A bar through a hollow milling spindle carries the pull of a spring stack at the tail to a tool gripper at the front. Measured rearward from the gripper's end face, the spindle's 12.1 mm bore runs from 0 to 248 mm; it is deep-drilled, so its middle may wander slightly. The gripper has an M10 x 1 thread, 16 mm deep, and is guided in its own bore. The spring nut has a 12.04 mm bore with an inner step that must seat 279.5 mm behind the datum, then an M10 x 1 thread to its rear face at 301.5 mm, which a piston pushes. The bar moves 5 mm forward at each tool change, pulls with 3.7 kN, and is pushed with up to 7.5 kN when a tool sticks. The spring nut is screwed on with the bar already inside the spindle. The yearly number is 300.

The bar needs guiding at the tail only, since the gripper guides its front. So the last 67.5 mm ahead of the nut's step is a ground 12 mm land, of which 36 mm lies in the spindle's bore at rest. The rest of the shank is 11.4 mm and has 0.35 mm all round, so a wandering bore can't make it rub.

Under 7.5 kN the shank is safe from buckling: over its 212 mm, pinned at both ends, it would take about 37 kN. The thinnest sections are the 8.5 mm thread reliefs, at 3,700 / 56.7 = 65 MPa in tension. 42CrMo4, tempered, leaves room for fatigue at the threads.

The rear threaded end is 20 mm long with its relief and stops 2 mm inside the nut, so the piston meets the nut and never the bar. A slot, 2 mm wide and 3 mm deep, lets a screwdriver hold the bar while the nut is run down. The bar is turned, and only its land is ground.

CAD program (FreeCAD, mm):

```python
"""Drawbar."""

import FreeCAD as App
import Part
from FreeCAD import Vector

X_TAIL = 316
BAR_D = 12
BAR_STUB = 14
BAR_TAIL = 20
SEAT_T = 5
STACK_L = 43.5
X_STACK = X_TAIL + SEAT_T
X_SPRING_NUT = X_STACK + STACK_L
X_BAR = 68
X_BAR_SHOULDER = X_SPRING_NUT - 17

BAR_L, BAR_SLOT = X_BAR_SHOULDER - X_BAR, (2, 3)  # a screwdriver holds the bar while the spring nut is run down to the shoulder
SHANK_D, Z_LAND = 11.4, X_TAIL - X_BAR - 36  # the gripper and a land in the shaft's tail guide the bar; between them it runs clear of the deep bore
THREAD_D, GROOVE_D, GROOVE_W, CHAMFER = 10, 8.5, 2, 0.8
REAR = BAR_L + BAR_TAIL

# corners (diameter, z) from front to rear
DRAWBAR = [
    (0, -BAR_STUB),
    (THREAD_D - 2 * CHAMFER, -BAR_STUB),
    (THREAD_D, -BAR_STUB + CHAMFER),
    (THREAD_D, -GROOVE_W),
    (GROOVE_D, -GROOVE_W),
    (GROOVE_D, 0),
    (SHANK_D, 0),
    (SHANK_D, Z_LAND),
    (BAR_D, Z_LAND),
    (BAR_D, BAR_L),
    (GROOVE_D, BAR_L),
    (GROOVE_D, BAR_L + GROOVE_W),
    (THREAD_D, BAR_L + GROOVE_W),
    (THREAD_D, REAR - CHAMFER),
    (THREAD_D - 2 * CHAMFER, REAR),
    (0, REAR),
]

points = [Vector(d / 2, 0, z) for d, z in DRAWBAR]
profile = Part.Face(Part.makePolygon(points + points[:1]))
bar = profile.revolve(Vector(0, 0, 0), Vector(0, 0, 1), 360)

slot_w, slot_depth = BAR_SLOT
slot = Part.makeBox(BAR_D + 1, slot_w, slot_depth,
                    Vector(-(BAR_D + 1) / 2, -slot_w / 2, REAR - slot_depth))

result = bar.cut(slot)
Part.show(result)
```
